A floor cabinet needs an outer wall round its sides and back that also carries the outer door; 3,000 are made a year. From the centre line, the front face and the underside, it is lowered, 1 mm too far forward, over a base 656.6 mm wide that ends at y = 547.3, with screw holes at y = 70, 275 and 480, z = 17, and over a tank whose front sheet is 620 mm wide at y = 1.2 to 2.7; the electronics deck rests at z = 883, with holes at x = ±318, y = 60, 275 and 490, and one at x = -318, y = 220 for an M4 stud that earths the case; a 31.75 mm access tube ends inside the back at x = -190, z = 669; the door's 12 mm magnetic seal lands at x = ±305.5; and its hinges take M4 screws at x = -319.5, z = 65, 94, 738 and 767. Someone leaning on the open door pulls the top screw forward with 309 N and loads the hinges with 198 N downward.

I wrap both sides and the back from one laser-cut blank of 1.2 mm DC01, so the rear corners have no seams, and powder-coat it. Steel also gives the door's magnets something to hold.

The front edges turn in by 33 mm. That takes in the seal, which reaches from x = 299.5 to 311.5, and the hinge screws. The hinge holes lie 10.5 mm from the outer corner, so the 309 N has a short lever to the side wall. In 1.2 mm an M4 thread would have under two turns, so the holes are 5.4 mm, for clinch nuts. Their hold is still to be tested.

Three 20 mm lips at the top carry the deck. The side lips stop 6 mm short of the front and back, clear of the corner bends. The left one has a 4 mm hole for the earth stud, a clinch stud. Like the four hinge nuts it must grip bare steel, so all five are pressed in before the powder-coating, with their threads masked. The hole at the back is 0.5 mm larger all round than the access tube, which ends just inside it.

CAD program (FreeCAD, mm):

```python
"""Case."""

import math

import FreeCAD as App
import Part
from FreeCAD import Vector

WIDTH = 660
DEPTH = 550
CASE_H = 883
HALF = WIDTH / 2
T = 1.2
STILE = 33
CASE_LIP = 20
PILOT, CLEAR = 3.2, 4.5  # both for 4.2 tapping screws
SIDE_SCREWS = [(y, 17) for y in (70, 275, 480)]
DECK_SCREWS = [(s * 318, y) for s in (-1, 1) for y in (60, 275, 490)]
CASTOR_H = 105
RAIL = 38
FLOOR = CASTOR_H + RAIL
MID = 572  # height of the middle of chamber and glass door
ACCESS = (-190, 240)
ACCESS_D = 31.75
DOOR_BACK = -14
HINGE = (-334, DOOR_BACK / 2)
HINGES = (245, 918)
LEAF_HOLE = 14.5
LEAF_SCREWS = (8, 37)
CASE_EARTH = (-318, 220)


def rounded(points, radius):
    """Edges of a line through the points, with its right-angled corners rounded."""
    edges = []
    start = points[0]
    for before, p, after in zip(points, points[1:], points[2:]):
        a = (before - p).normalize() * radius
        b = (after - p).normalize() * radius
        edges.append(Part.LineSegment(start, p + a).toShape())
        edges.append(Part.Arc(p + a, p + (a + b) * (1 - math.sqrt(0.5)), p + b).toShape())
        start = p + b
    edges.append(Part.LineSegment(start, points[-1]).toShape())
    return edges


def fold(corners, t, run):
    """Sheet along a line of outside corners, bent at right angles at a radius of t, extruded by run."""
    outer = [Vector(*c) for c in corners]
    ways = [(b - a).normalize() for a, b in zip(outer, outer[1:])]
    normal = ways[0].cross(ways[1])
    inward = [normal.cross(way) * t for way in ways]
    inner = [p + a + b for p, a, b in zip(outer, [Vector(), *inward], [*inward, Vector()])]
    edges = rounded(outer, 2 * t)
    edges.append(Part.LineSegment(outer[-1], inner[-1]).toShape())
    edges += rounded(inner[::-1], t)
    edges.append(Part.LineSegment(inner[0], outer[0]).toShape())
    return Part.Face(Part.Wire(edges)).extrude(run)


def pierce(spots, diameter, axis, reach=3):
    """Cutters for a hole of that diameter at each spot, to reach on both sides of it along the axis."""
    return [Part.makeCylinder(diameter / 2, 2 * reach, Vector(*spot) - axis * reach, axis) for spot in spots]


X, Y, Z = Vector(1, 0, 0), Vector(0, 1, 0), Vector(0, 0, 1)

wall = CASE_H - 2 * T
part = fold(
    [(HALF - STILE, 0, 0), (HALF, 0, 0), (HALF, DEPTH, 0), (-HALF, DEPTH, 0), (-HALF, 0, 0), (STILE - HALF, 0, 0)],
    T,
    Z * wall,
)
lips = [
    fold([(s * HALF, 6, wall - 10), (s * HALF, 6, CASE_H), (s * (HALF - CASE_LIP), 6, CASE_H)], T, Y * (DEPTH - 12))
    for s in (-1, 1)
]
left = CASE_LIP + 2 - HALF
lips.append(fold([(left, DEPTH, wall - 10), (left, DEPTH, CASE_H), (left, DEPTH - CASE_LIP, CASE_H)], T, X * (-2 * left)))
part = part.fuse(lips).removeSplitter()

holes = pierce([(x, y, CASE_H) for x, y in DECK_SCREWS], PILOT, Z)
holes += pierce([(*CASE_EARTH, CASE_H)], 4, Z)
holes += pierce([(0, y, z) for y, z in SIDE_SCREWS], CLEAR, X, HALF + 1)
holes += pierce([(HINGE[0] + LEAF_HOLE, 0, z - dz - FLOOR) for z in HINGES for dz in LEAF_SCREWS], 5.4, Y)
holes += pierce([(ACCESS[0], DEPTH, ACCESS[1] + MID - FLOOR)], ACCESS_D + 1, Y)

result = part.cut(holes)
Part.show(result)
```
